Design the stem that joins a pipette's thumb cap to its brass setting spindle. Heights are from the stem's lower end.

- Spindle: enters from below to 5.5 mm; 4.7 mm round with flats 3.5 mm apart, tapped M2, 6 mm deep. An M2×8 screw with a 4 mm head, driven from above, locks it.
- Stop sleeve: 8.0 mm hole in its floor, 10.4 mm bore above. The stem must land on that floor 7.2 mm up, with its end reaching through to meet a nut at the lowest setting.
- Calibration nut: acetal, 10.4 mm bore, in which the stem slides 13 mm.
- Cap: ten-sided cavity from 38.2 to 43.7 mm, 14.8 mm across flats 1 mm above its rim, narrowing 3° a side upwards; a 0.25 mm bead lies below that. A screwdriver must be able to lift it off.

Misuse: 50 N down, 0.3 N·m. Yearly need: 50,000.

The screw has to be driven from above, so the stem is a tube. Its bore is 7.0 mm at the top and 6.4 mm at the floor, which clears the 4 mm screw head. The wall is 1.6 mm.

I mould it in acetal. The nut is acetal too, and like on like wears faster and can squeak, but the stem is 0.4 to 0.6 mm loose in it and only the thumb's side push makes them rub. The outside tapers from 10.2 mm at the top, so it draws from the mould.

A 3.2 mm web under the screw head leaves 4.8 mm of screw in the spindle. Below it a flatted socket takes the torque: 0.3 N·m gives about 17 MPa on average and twice that at the corners.

The spigot is 7.6 mm across and passes the sleeve's hole. The square shoulder above it is 9.6 mm across and lands on about 22 mm² of floor, so 50 N makes 2.3 MPa.

The ten-sided head has a rebate for the cap's bead and a 3.5 mm notch for the screwdriver. A groove 1.2 mm wide cores it from below, to avoid a thick lump that would sink.

CAD program (CadQuery, mm):

```python
"""Knob stem. Origin at the end of its spigot."""

import math
import cadquery as cq

DRAFT = 0.5
SLOPE = math.tan(math.radians(DRAFT))
FACETS = 10
FACET = 360 / FACETS
PITCH = 1
STROKE = 10
TURNS_DOWN = 9.8
SHOULDER_Z = 80
STEM_D, STEM_WALL, HEAD_Z, HEAD_H, HEAD_APOTHEM, HEAD_GROOVE = 10.2, 1.6, 128, 5.5, 7.4, 1.2
CAP_TURN = 26
HEAD_TAPER, BEAD, BEAD_Z, BEAD_H, PRY_W = 3, 0.25, 0.6, 1, 3.5  # the cap's bead is as deep and steep as strips from a ten-sided core
FIRST_STOP_Z, SPIGOT_D, FLANGE_T = 87, 7.6, 3.2
SPIGOT_Z = SHOULDER_Z + TURNS_DOWN * PITCH
LOCK_D = 2
SPINDLE_TOP_Z = 95.3
SEAT_D = 4.7
SEAT_FLATS = 3.5


def up(z):
    return cq.Workplane("XY", origin=(0, 0, z))


def half_section(*points):
    """Radii and heights, to revolve about Z."""
    return cq.Workplane("XZ").polyline(points).close()


stop, head, floor = FIRST_STOP_Z + STROKE - SPIGOT_Z, HEAD_Z - SPIGOT_Z, SPINDLE_TOP_Z + FLANGE_T - SPIGOT_Z
r, top = STEM_D / 2, head + HEAD_H
bore = r - STEM_WALL

rebate = (  # rebate for the cap's bead
    up(head)
    .polygon(FACETS, 2 * (HEAD_APOTHEM - BEAD - 0.05), circumscribed=True)
    .workplane(offset=BEAD_Z)
    .polygon(FACETS, 2 * (HEAD_APOTHEM - BEAD), circumscribed=True)
    .workplane(offset=BEAD_H - BEAD_Z)
    .polygon(FACETS, 2 * HEAD_APOTHEM, circumscribed=True)
    .loft(ruled=True)
)
# a notch lets a screwdriver behind the bead, to peel the cap off
notch = (
    cq.Workplane("XY")
    .box(PRY_W, PRY_W, BEAD_H, centered=(True, True, False))
    .translate((HEAD_APOTHEM, 0, head))
    .rotate((0, 0, 0), (0, 0, 1), CAP_TURN + 1.5 * FACET)
)
# socket for the spindle's flats
seat = cq.Sketch().circle(SEAT_D / 2 + 0.1).rect(SEAT_D + 1, SEAT_FLATS + 0.14, mode="i")
socket = cq.Workplane("XY").placeSketch(seat).extrude(SPINDLE_TOP_Z - SPIGOT_Z, taper=DRAFT)

stem = (
    up(head + BEAD_H)
    .polygon(FACETS, 2 * HEAD_APOTHEM, circumscribed=True)
    .extrude(HEAD_H - BEAD_H, taper=HEAD_TAPER)
    .union(rebate)
    .rotate((0, 0, 0), (0, 0, 1), CAP_TURN + FACET / 2)
    .cut(notch)
    .cut(half_section((0, head), (r + HEAD_GROOVE, head), (r + HEAD_GROOVE - 0.05, top - STEM_WALL), (0, top - STEM_WALL)).revolve())
    .union(half_section((0, 0), (SPIGOT_D / 2 - 0.4, 0), (SPIGOT_D / 2 - 0.1, 0.4), (SPIGOT_D / 2, stop), (r - (top - stop) * SLOPE, stop), (r, top), (0, top)).revolve())
    .cut(half_section((0, floor), (bore - (top - floor) * SLOPE, floor), (bore, top), (0, top)).revolve())
    .cut(socket)
    .cut(cq.Workplane("XY").circle(1.2 * LOCK_D / 2).extrude(floor))
)

result = stem
```
